Design the moving half of a drone arm's fold joint. Datum: the arm's axis at the joint face; x outward, y toward the lock screw's head, z up.

- **Tube:** 30 mm outside, starting at x = 7, with a vertical 3.05 mm cross hole at x = 20.
- **Fixed half:** butts at x = 0. Its fork is open from z = -13 to 13 round a vertical 8 mm pin at x = 0, y = -25.5. A 1 mm friction washer goes on each side of your part, with 0.5 mm play above.
- **Stop:** your part swings toward -y. After 140° it must meet the fixed half's upright edge, at x = -11.7, y = -29.8, from z = -7 to 7.
- **Lock screw:** along y at x = 2, z = 25, from a lug ending at y = 0; a 4.2 mm tip, then a 90° cone up to 6.4 mm across.
- **Wires:** a 9.5 mm bundle passes through and flexes.

Thrust is 130 N upward at x = 366. Outdoors, wet. 800 a year.

Thrust puts 130 x 0.366 = 48 N m on this joint, and the tube must not work loose in it. I mill it from a 6061 block in several set-ups, then anodise it.

The tube sits 35 mm deep in a 42 mm sleeve. A cross bolt fixes its angle. A pinch screw narrows a 1.5 mm slit, and the rib is cut away behind the screw's ear so that the ear can flex.

A cheek beside the sleeve carries the knuckle. This spans z = -12 to 11.5, which leaves room for washers and play, and has 4 mm of metal round the pin. The cheek tapers at 20°; without that it would meet the fixed half's edge at 120°, not 140°.

A 6 mm thick tongue reaches over the joint to the lock screw. Its countersunk seat lies 0.15 mm outboard of the screw's axis, so the cone draws the faces shut.

The wires pass through a 27 mm bore, with its edge rounded to 2 mm at the joint face.

The part in CadQuery (millimetres):

```python
"""Outer hinge."""

import math
import cadquery as cq

ARM_D = 30
SLEEVE_D, SLEEVE_FLATS, SLEEVE_BLEND = 35, 34, 5.5
SOCKET_D, SOCKET_DEPTH, WAY_D, LEAD_IN = ARM_D, 35, 27, 0.5          # H7 on the tube's h10: a push fit, which the pinch screw closes
HINGE_L, FLANGE_T, WAY_ROUND = 42, 8.5, 2
PIVOT_Y, PIVOT_D, KNUCKLE_R = -25.5, 8, 8
KNUCKLE_OUT = KNUCKLE_R - PIVOT_Y
CHEEK_L, CHEEK_TAPER = 21, 20          # ears and knuckle grow from a cheek along the sleeve
FORK_W = 26
FORK_PLAY = 0.5
FRICTION_T = 1
KNUCKLE_Z = (FRICTION_T - FORK_W / 2, FORK_W / 2 - FORK_PLAY - FRICTION_T)
RIB_T, RIB_OUT = 11, 29.5
TAPER = math.radians(CHEEK_TAPER)
TAPER_X = KNUCKLE_R * math.tan(TAPER / 2)
WAIST_X, WAIST_Y, WAIST_R = (CHEEK_L, 32), -18, 4.5
CROSS_X, PINCH_X, PINCH_OUT = 20, 37, 23
CROSS_FIT = 3.05                 # the cross bolts clock the motor upright: sleeve and tube are reamed together in a levelling jig
SLIT, SAW_D, SAW_OUT, SAW_X = 1.5, 63, 18, 53          # the slit runs on through the waist, and stays open when the sleeve grips
LOCK_X = 2
LOCK_Z = 25
TONGUE_Y = (-6.8, -0.8)
LUG_R = 6.5
LUG_ROUND = 5
SEAT_D, SEAT_SINK, SEAT_DRAW = 4.8, 6.6, 0.15          # the seat lies a little outboard, so that the cone draws the faces shut
CLEAR = {3: 3.4, 4: 4.5, 5: 5.5}


def block(x, y, z):
    """A box between the limits x, y and z."""
    size = [abs(b - a) for a, b in (x, y, z)]
    return cq.Workplane("XY").box(*size, centered=False).translate((min(x), min(y), min(z)))


def sleeve():
    """A sleeve for the arm tube: two flats for the cross bolt, and a rib for the pinch screw."""
    return (
        cq.Workplane("YZ").circle(SLEEVE_D / 2).extrude(HINGE_L)
        .intersect(block((0, HINGE_L), (-SLEEVE_D, SLEEVE_D), (-SLEEVE_FLATS / 2, SLEEVE_FLATS / 2)))
        .union(block((0, HINGE_L), (-RIB_OUT, 0), (-RIB_T / 2, RIB_T / 2)))
        .edges("|X")
        .filter(lambda e: abs(abs(e.Center().z) - RIB_T / 2) < 0.01 and e.Center().y > -SLEEVE_D / 2)
        .fillet(SLEEVE_BLEND)
    )


def lock_lug():
    """The lug that stands on a half's flange and reaches over the other half."""
    nose = LOCK_X - LUG_R
    return (
        cq.Workplane("XZ", origin=(0, TONGUE_Y[1], 0))
        .polyline([(FLANGE_T, SLEEVE_FLATS / 2), (0, SLEEVE_FLATS / 2), (0, LOCK_Z - LUG_R), (nose, LOCK_Z - LUG_R),
                   (nose, LOCK_Z + LUG_R), (FLANGE_T, LOCK_Z + LUG_R)])
        .close()
        .extrude(TONGUE_Y[1] - TONGUE_Y[0])
        .edges("|Y").edges(">Z").fillet(LUG_ROUND)
    )


top, (low, high), seat = SLEEVE_FLATS / 2, KNUCKLE_Z, (LOCK_X + SEAT_DRAW, TONGUE_Y[1], LOCK_Z)

hinge = (
    sleeve()
    .union(block((0, CHEEK_L), (-KNUCKLE_OUT, 0), (-top, top)))
    .union(block((0, FLANGE_T), (0, SLEEVE_D / 2), (0, top)))
)

# the cheek tapers, and the rib is cut back between it and the pinch screw's ear
taper = (
    cq.Workplane("XY")
    .polyline([(TAPER_X, -KNUCKLE_OUT), (CHEEK_L, -KNUCKLE_OUT),
               (CHEEK_L, (CHEEK_L - TAPER_X) * math.tan(TAPER) - KNUCKLE_OUT)])
    .close()
    .extrude(SLEEVE_FLATS, both=True)
)
waist = block(WAIST_X, (WAIST_Y - 30, WAIST_Y), (-top, top)).edges("|Z").fillet(WAIST_R)
slit = cq.Workplane("XY").center(SAW_X, -SAW_OUT).circle(SAW_D / 2).extrude(SLIT / 2, both=True)
hinge = hinge.cut(taper).cut(waist).cut(slit)

# the arm's socket with its lead-in, and the way for the loom
bore = (
    cq.Workplane("XY")
    .polyline([(0, 0), (0, WAY_D / 2), (HINGE_L - SOCKET_DEPTH, WAY_D / 2), (HINGE_L - SOCKET_DEPTH, SOCKET_D / 2),
               (HINGE_L - LEAD_IN, SOCKET_D / 2), (HINGE_L, SOCKET_D / 2 + LEAD_IN), (HINGE_L, 0)])
    .close()
    .revolve(360, (0, 0, 0), (1, 0, 0))
)
hinge = (
    hinge.cut(bore)
    .faces("<X").edges("%CIRCLE").edges(cq.selectors.RadiusNthSelector(0))
    .fillet(WAY_ROUND)          # the loom runs over this edge
)

cross = cq.Workplane("XY").center(CROSS_X, 0).circle(CROSS_FIT / 2).extrude(top, both=True)
pinch = cq.Workplane("XY").center(PINCH_X, -PINCH_OUT)
hinge = (
    hinge.cut(cross)
    .cut(pinch.circle(CLEAR[3] / 2).extrude(RIB_T))
    .cut(cq.Workplane("XY").center(PINCH_X, -PINCH_OUT).circle(3 / 2).extrude(-RIB_T))
)

# the knuckle
for z in ((high, top), (low, -top)):
    hinge = hinge.cut(block((0, CHEEK_L), (-KNUCKLE_OUT, -top), z))
hinge = (
    hinge
    .union(cq.Workplane("XY", origin=(0, PIVOT_Y, low)).circle(KNUCKLE_R).extrude(high - low))
    .cut(cq.Workplane("XY", origin=(0, PIVOT_Y, 0)).circle(PIVOT_D / 2).extrude(top, both=True))
    .edges(cq.selectors.NearestToPointSelector((0, PIVOT_Y, high)))
    .chamfer(LEAD_IN)
)

hinge = hinge.union(lock_lug())
result = (
    hinge.copyWorkplane(cq.Workplane("ZX", origin=seat))
    .cskHole(SEAT_D, SEAT_SINK, 90, depth=TONGUE_Y[1] - TONGUE_Y[0])
)
```
